A drone carries two battery packs on top of its body, with the flight controller between them. This piece holds all three. The datum is its centre.
- Packs: 91 x 206 x 61 mm, 2.49 kg each, centred at x = ±93.5, long side along y. Lengths vary by 5 mm either way. At the 2.5 g that the frame is built for, each presses down with 61 N.
- Two 20 mm straps round each pack, at y = ±55.
- M3 screws into spacers at (±148, ±82) and (±36, ±90).
- Rubber isolators snap into 7 mm holes at (±33, ±38).
- Controller leads drop through at y = ±57, between x = -13 and 8.
- Free room: 360 x 260 mm.
- Needed: 100 a year, light.

Straps hold the packs down, so the tray only has to support them and stop them sliding endwise. One sheet of 1.5 mm 5052-H32 does this. It is laser-cut, with four lips bent up, and 5052 bends without cracking.

The floor is 308 mm wide, just enough to reach past the outer screws. The lips' inner faces are 220 mm apart, which leaves 7 mm at each end of a 206 mm pack for soft foam. The foam takes up the 5 mm in length. Each lip is 40 mm wide and 17 mm high, well below the pack's top.

Three windows of 70 x 58 mm under each pack save weight, and the strips between them carry it. Strap slots are 25 x 3 mm, close to the packs' sides, so that the straps pull straight down. Two 44 x 26 mm openings pass the leads, and a third opening lightens the middle.

The model, in FreeCAD:

```python
"""Battery tray."""

import math

import FreeCAD as App
import Part
from FreeCAD import Vector

CLEAR = {3: 3.4, 4: 4.5, 5: 5.5, 6: 6.6}
PACK, PACK_X = (91, 206, 61), 93.5  # 6S 22 Ah
STRAP_W, STRAP_T, STRAP_Y = 20, 1.5, 55
TRAY_W, TRAY_T, TRAY_LIP, LIP_W, TRAY_BEND = 308, 1.5, 14, 40, 1.5
CUSHION_T, CUSHION_SQUEEZE = 10, 3  # foam on the lips takes packs 5 longer or shorter
TRAY_L = PACK[1] + 2 * (CUSHION_T - CUSHION_SQUEEZE)
TRAY_SCREWS = [(s * x, t * y) for x, y in ((148, 82), (36, 90)) for s in (1, -1) for t in (1, -1)]
TRAY_WINDOW, TRAY_MIDDLE, TRAY_WIRE_WAY = (70, 58), (56, 52), (66, 44, 26)
DAMPER_AT = (33, 38)
DAMPER_NECK = 7
SIGNS = (1, -1)


def corners(x, y):
    return [(s * x, t * y) for s in SIGNS for t in SIGNS]


def plate(width, length, x=0, y=0):
    return Part.makeBox(width, length, TRAY_T, Vector(x - width / 2, y - length / 2, 0))


def rounded_plate(width, length, radius, x=0, y=0):
    box = plate(width, length, x, y)
    return box.makeFillet(radius, [e for e in box.Edges if e.BoundBox.ZLength > TRAY_T / 2])


def slot(length, width, x, y):
    """A slot along Y, by its overall length."""
    r = width / 2
    h = length / 2 - r
    a, b = Vector(x + r, y - h, 0), Vector(x + r, y + h, 0)
    c, d = Vector(x - r, y + h, 0), Vector(x - r, y - h, 0)
    wire = Part.Wire([
        Part.LineSegment(a, b).toShape(),
        Part.Arc(b, Vector(x, y + h + r, 0), c).toShape(),
        Part.LineSegment(c, d).toShape(),
        Part.Arc(d, Vector(x, y - h - r, 0), a).toShape(),
    ])
    return Part.Face(wire).extrude(Vector(0, 0, TRAY_T))


def tray_floor():
    """The flat of the battery tray, up to the bends of its four lips."""
    floor = rounded_plate(TRAY_W, TRAY_L - 2 * TRAY_BEND - 3, 8)
    floor = floor.multiFuse([plate(LIP_W, TRAY_L - 2 * TRAY_BEND, s * PACK_X) for s in SIGNS])
    floor = floor.removeSplitter()

    cuts = [
        rounded_plate(*TRAY_WINDOW, 8, s * PACK_X, i * (TRAY_WINDOW[1] + 8))
        for s in SIGNS
        for i in (-1, 0, 1)
    ]
    cuts += [
        slot(STRAP_W + 5, 3, x + s * (PACK[0] + STRAP_T) / 2, y)
        for x, y in corners(PACK_X, STRAP_Y)
        for s in SIGNS
    ]
    cuts += [rounded_plate(*TRAY_WIRE_WAY[1:], 8, 0, s * TRAY_WIRE_WAY[0]) for s in SIGNS]
    cuts.append(rounded_plate(*TRAY_MIDDLE, 8))
    cuts += [Part.makeCylinder(CLEAR[3] / 2, TRAY_T, Vector(x, y, 0)) for x, y in TRAY_SCREWS]
    cuts += [Part.makeCylinder(DAMPER_NECK / 2, TRAY_T, Vector(x, y, 0)) for x, y in corners(*DAMPER_AT)]
    return floor.cut(cuts)


def tray_lip():
    x = -LIP_W / 2
    y, z = TRAY_L / 2 - TRAY_BEND, TRAY_T + TRAY_BEND  # centre of the bend
    outer, inner = TRAY_BEND + TRAY_T, TRAY_BEND
    k = math.sqrt(0.5)
    points = [
        Vector(x, y, z - outer),
        Vector(x, y + outer, z),
        Vector(x, y + outer, z + TRAY_LIP),
        Vector(x, y + inner, z + TRAY_LIP),
        Vector(x, y + inner, z),
        Vector(x, y, z - inner),
    ]
    wire = Part.Wire([
        Part.Arc(points[0], Vector(x, y + k * outer, z - k * outer), points[1]).toShape(),
        Part.LineSegment(points[1], points[2]).toShape(),
        Part.LineSegment(points[2], points[3]).toShape(),
        Part.LineSegment(points[3], points[4]).toShape(),
        Part.Arc(points[4], Vector(x, y + k * inner, z - k * inner), points[5]).toShape(),
        Part.LineSegment(points[5], points[0]).toShape(),
    ])
    return Part.Face(wire).extrude(Vector(LIP_W, 0, 0))


lip = tray_lip()
lips = [
    lip.translated(Vector(s * PACK_X, 0, 0)).rotated(Vector(0, 0, 0), Vector(0, 0, 1), a)
    for a in (0, 180)
    for s in SIGNS
]
tray = tray_floor().multiFuse(lips).removeSplitter()

result = tray
Part.show(result)
```
